The crawler's lamp is turned by hand and must stay put by friction. This part is its pivot and holds the stack together. From the bracket's back, in order:

- bracket: 5 mm, 6 mm reamed hole; your part must not turn in it
- friction disc: 5.5 mm, bore 6.1
- lamp stalk: 11 mm, bore 6, turns on your part
- washer: 1.5 mm, its 6.24 mm hole has two flats 4.7 apart
- three disc springs, bore 6.2, together 1.65 mm when set
- a second such washer
- M4 locknut, 5 mm high

Set, the springs press with 135 N. Aiming the lamp must never loosen the nut. Behind the bracket there are 5.6 mm of room. The hardest knock is a lift by the lamp's end: 25 N along the pivot's axis, 90 mm out. Damp and dust. 100 a year.

The lift bends the pin with 25 × 90 = 2250 N mm. On a 5.94 mm journal that is 109 MPa. I turn it from quenched and tempered 42CrMo4, which leaves plenty for a real blow on the lamp, and zinc plate it.

A head, 12 × 2 mm, bears on the bracket's back, so the springs' 135 N can't draw the pin out. The 5 mm seat behind it is 6.04 mm, a 0.04 press fit that stops it from turning. The journal has 0.06 mm of play in the stalk.

Two flats, 4.4 mm apart, run along the journal's last 5 mm. They hold both washers still, so the stalk rubs on a washer and no turning reaches the nut.

The journal ends 0.5 mm short of the nut's seat, which leaves the nut free to draw the springs down. A relief 3 mm across ends the M4 thread.

CAD program (FreeCAD, mm):

```python
"""Pivot pin. The head's shoulder on z = 0: press seat, journal with two flats for the keyed washers, M4."""

import FreeCAD as App
import Part
from FreeCAD import Vector

SMALL_LEAD_IN = 0.3
SHAFT_LEAD_IN = 0.5
RELIEF_D, RELIEF_W = 3, 1.5  # behind an M4 thread
STALK_FLATS = 11
PIVOT_D, PIVOT_PRESS, PIVOT_PLAY, PIVOT_HEAD_D, PIVOT_HEAD_T, PIVOT_L = 6, 0.04, 0.06, 12, 2, 32.5
DISC_T = 5.5
BRACKET_T = 5
KEY_T = 1.5
KEY_FLATS = 4.4
KEY_FLAT_L = 5
KEY_TAKE_UP = 0.5
SPRING_H = 0.55
SPRINGS = 3
PIVOT_STACK_L = 2 * KEY_T + SPRINGS * SPRING_H
PIVOT_JOURNAL_L = BRACKET_T + DISC_T + STALK_FLATS + PIVOT_STACK_L - KEY_TAKE_UP


def turned(*points):
    """Half section of a turned piece from (diameter, z) corners."""
    corners = [Vector(d / 2, 0, z) for d, z in points]
    return Part.Face(Part.makePolygon(corners + corners[:1]))


seat, journal, end = PIVOT_D + PIVOT_PRESS, PIVOT_D - PIVOT_PLAY, PIVOT_JOURNAL_L
section = turned((0, -PIVOT_HEAD_T), (PIVOT_HEAD_D, -PIVOT_HEAD_T), (PIVOT_HEAD_D, 0), (seat, 0), (seat, BRACKET_T), (journal, BRACKET_T + SMALL_LEAD_IN),
                 (journal, end - SMALL_LEAD_IN), (journal - 2 * SMALL_LEAD_IN, end),
                 (RELIEF_D, end), (RELIEF_D, end + RELIEF_W), (4, end + RELIEF_W),
                 (4, PIVOT_L - SHAFT_LEAD_IN), (4 - 2 * SHAFT_LEAD_IN, PIVOT_L), (0, PIVOT_L))
pin = section.revolve(Vector(0, 0, 0), Vector(0, 0, 1), 360)
for s in (-1, 1):
    x = s * (KEY_FLATS + PIVOT_D) / 2
    pin = pin.cut(Part.makeBox(PIVOT_D, PIVOT_D, KEY_FLAT_L, Vector(x - PIVOT_D / 2, -PIVOT_D / 2, end - KEY_FLAT_L)))

result = pin
Part.show(result)
```
